- The top and outer face of a slide-in mains supply.
- Datum: lower left corner of the face; x right, y inward, z up; mm.
- It closes a steel base: inner sides x = 1 and 50, floor top z = 1, overall height 38, length 166.
- M3 screws come through the base: both sides at y = 108 and 155, z = 32.5; right side at y = 22, z = 16.9; floor at (9, 7).
- Mains inlet: snaps into a 20 x 27.5 cut-out at (36.5, 16.9); its flange is 24 x 31.
- Lamp: 4.8 hole at (12.8, 26.7).
- Handle: 5 mm rod, ends tapped M3, at x = 19.8, z = 4.3 and 33.4.
- Latch tab: x = 1 to 4.6, z = 22.8 to 34.2; it moves 3.6 to the right, where the face must stop it.
- 0.4 l/s of air leaves through the face.
- 60 N push on the inlet, 60 N pull on the handle.
- 40,000 a year.

Most of the face is taken by inlet, handle, lamp and latch, so the vents use what is left: slots in two rows at the lower left, one beside the lamp and four above. Together they open about 240 mm², which gives 1.7 m/s at 0.4 l/s.

One piece of 1 mm galvanised steel forms face and top in a progressive die. It lies between the base's sides with 0.15 mm of play, and its flanges carry tapped collars, so the base's screws need no nuts.

A plug pushed with 60 N would bend a face held only at its top. A return beside the inlet, 33 mm high, therefore runs 27 mm back and is screwed to the base's right side. A foot at the lower left is screwed to the floor and helps to hold the face against the handle's pull.

The latch opening ends at x = 8.2, which stops the tab after 3.6 mm.

CAD program (FreeCAD, mm):

```python
"""Supply cover. Top and face of a supply module; it lies between the base's sides."""

import FreeCAD as App
import Part
from FreeCAD import Vector

M3 = 3
M3_CLEAR = 3.4
COLLAR_H = 1.0
PSU_W, PSU_H = 51, 38
PSU_L = 166
SHELL_T, SHELL_R, COVER_PLAY = 1.0, 0.8, 0.15
COVER_SCREW_Y, COVER_SCREW_Z, FOOT_SCREW = (108, 155), 32.5, (9, 7)
RETURN_SCREW_Y, RETURN_Z = 22, (2, 35)
VENT_X, VENT_W, VENT_ROWS = (4.8, 9.8, 14.8, 19.8), 3.3, ((4.1, 10.3), (12.8, 20.3))
TOP_VENT_X, TOP_VENT_W, TOP_VENT_Z = (13.2, 29.2, 36.6, 44), 5.8, (32.5, 34.7)
INLET_AT, INLET_CUTOUT = (36.5, 16.9), (20, 27.5)  # IEC 60320 C14
LAMP_AT, LAMP_HOLE = (12.8, 26.7), 4.8
HANDLE_X = 19.8
HANDLE_Z = (4.3, 33.4)
LATCH_Z, LATCH_GAP_X, LATCH_GAP_H = 28.5, 8.2, 12.6
X = Vector(1, 0, 0)
Y = Vector(0, 1, 0)
Z = Vector(0, 0, 1)


def about(middle, size):
    return middle - size / 2, middle + size / 2


def block(xs, ys, zs):
    """A box between two values on each axis."""
    size = [b - a for a, b in (xs, ys, zs)]
    return Part.makeBox(*size, Vector(xs[0], ys[0], zs[0]))


def window(us, vs, radius=0.5):
    """A rounded rectangle between two values on x and z, as thick as the face."""
    box = block(us, (0, SHELL_T), vs)
    return box.makeFillet(radius, [e for e in box.Edges if abs(e.tangentAt(e.FirstParameter).y) > 0.9])


def hole(x, z, diameter):
    """A round hole through the face."""
    return Part.makeCylinder(diameter / 2, SHELL_T, Vector(x, 0, z), Y)


def folded(points, depth, t=SHELL_T, r=SHELL_R):
    """Sheet whose middle runs through the points, bent square at each corner, extruded along depth."""
    normal = Vector(depth).normalize()
    setback = r + t / 2
    outline = []
    # out along one side of the sheet and back along the other
    for path in (points, points[::-1]):
        ways = [(b - a).normalize() for a, b in zip(path, path[1:])]
        start = path[0] + normal.cross(ways[0]) * (t / 2)
        if outline:
            outline.append(Part.LineSegment(end, start))
        for corner, a, b in zip(path[1:], ways, ways[1:]):
            p = corner - a * setback + normal.cross(a) * (t / 2)
            q = corner + b * setback + normal.cross(b) * (t / 2)
            centre = corner + (b - a) * setback
            middle = centre + (a - b).normalize() * (p - centre).Length
            outline += [Part.LineSegment(start, p), Part.Arc(p, middle, q)]
            start = q
        end = path[-1] + normal.cross(ways[-1]) * (t / 2)
        outline.append(Part.LineSegment(start, end))
    outline.append(Part.LineSegment(end, outline[0].StartPoint))
    return Part.Face(Part.Wire([edge.toShape() for edge in outline])).extrude(depth)


def collar(body, at, way, t):
    """An extruded collar, tapped M3, standing on the sheet's inner face."""
    depth = max(t, COLLAR_H)
    boss = Part.makeCylinder((M3 + t) / 2, COLLAR_H, at, way)
    bore = Part.makeCylinder(M3 / 2, 2 * depth, at - way * depth, way)
    return body.fuse(boss).cut(bore)


COVER_SCREWS = [*[(Vector(x, y, COVER_SCREW_Z), way) for x, way in ((0, -X), (PSU_W, X)) for y in COVER_SCREW_Y],
                (Vector(PSU_W, RETURN_SCREW_Y, INLET_AT[1]), X), (Vector(*FOOT_SCREW, 0), -Z)]
COVER_COLLARS = [(at - way * (2 * SHELL_T + abs(way.x) * COVER_PLAY), -way) for at, way in COVER_SCREWS]

mid, bend = SHELL_T / 2, SHELL_T + SHELL_R
inside, top = about(PSU_W / 2, PSU_W - 2 * (SHELL_T + COVER_PLAY)), PSU_H - SHELL_T / 2
flange = COVER_SCREW_Y[0] - 7, COVER_SCREW_Y[1] + 7
foot = about(FOOT_SCREW[0], 13)

cover = folded([Vector(inside[0], mid, SHELL_T + bend),
                Vector(inside[0], mid, top),
                Vector(inside[0], flange[0] - 1.5, top)], X * (inside[1] - inside[0]))
# side flanges and foot for the screws
cover = cover.fuse(block((inside[0] + bend, inside[1] - bend), (bend, PSU_L), (PSU_H - SHELL_T, PSU_H)))
cover = cover.fuse(folded([Vector(inside[0] + mid, flange[0], COVER_SCREW_Z - 4.5),
                           Vector(inside[0] + mid, flange[0], top),
                           Vector(inside[1] - mid, flange[0], top),
                           Vector(inside[1] - mid, flange[0], COVER_SCREW_Z - 4.5)], Y * (flange[1] - flange[0])))
cover = cover.fuse(folded([Vector(foot[0], mid, PSU_H / 2),
                           Vector(foot[0], mid, SHELL_T + mid),
                           Vector(foot[0], FOOT_SCREW[1] + 5, SHELL_T + mid)], X * (foot[1] - foot[0])))
cover = cover.fuse(window((foot[1] + 1.2, inside[1] - bend), (SHELL_T, 5)))
# a screwed return beside the inlet takes the push of the mains plug
cover = cover.cut(block((inside[1] - bend, inside[1]), (0, SHELL_T), (0, RETURN_Z[1] + 1.2)))
cover = cover.fuse(folded([Vector(INLET_AT[0], mid, RETURN_Z[0]),
                           Vector(inside[1] - mid, mid, RETURN_Z[0]),
                           Vector(inside[1] - mid, RETURN_SCREW_Y + 5, RETURN_Z[0])], Z * (RETURN_Z[1] - RETURN_Z[0])))
cover = cover.removeSplitter()

for x in VENT_X:
    for low, high in VENT_ROWS:
        cover = cover.cut(window(about(x, VENT_W), (max(low, HANDLE_Z[0] + 3.3) if x == HANDLE_X else low, high), 0.4))
cover = cover.cut(window(about(HANDLE_X, VENT_W), (22, 28.8), 0.4))
for x in TOP_VENT_X:
    cover = cover.cut(window(about(x, TOP_VENT_W), TOP_VENT_Z, 0.4))
cover = cover.cut(window((0, LATCH_GAP_X), about(LATCH_Z, LATCH_GAP_H)))
cover = cover.cut(window(*map(about, INLET_AT, INLET_CUTOUT), 1))
cover = cover.cut(hole(*LAMP_AT, LAMP_HOLE))
for z in HANDLE_Z:
    cover = cover.cut(hole(HANDLE_X, z, M3_CLEAR))
for at, way in COVER_COLLARS:
    cover = collar(cover, at, way, SHELL_T)

result = cover
Part.show(result)
```
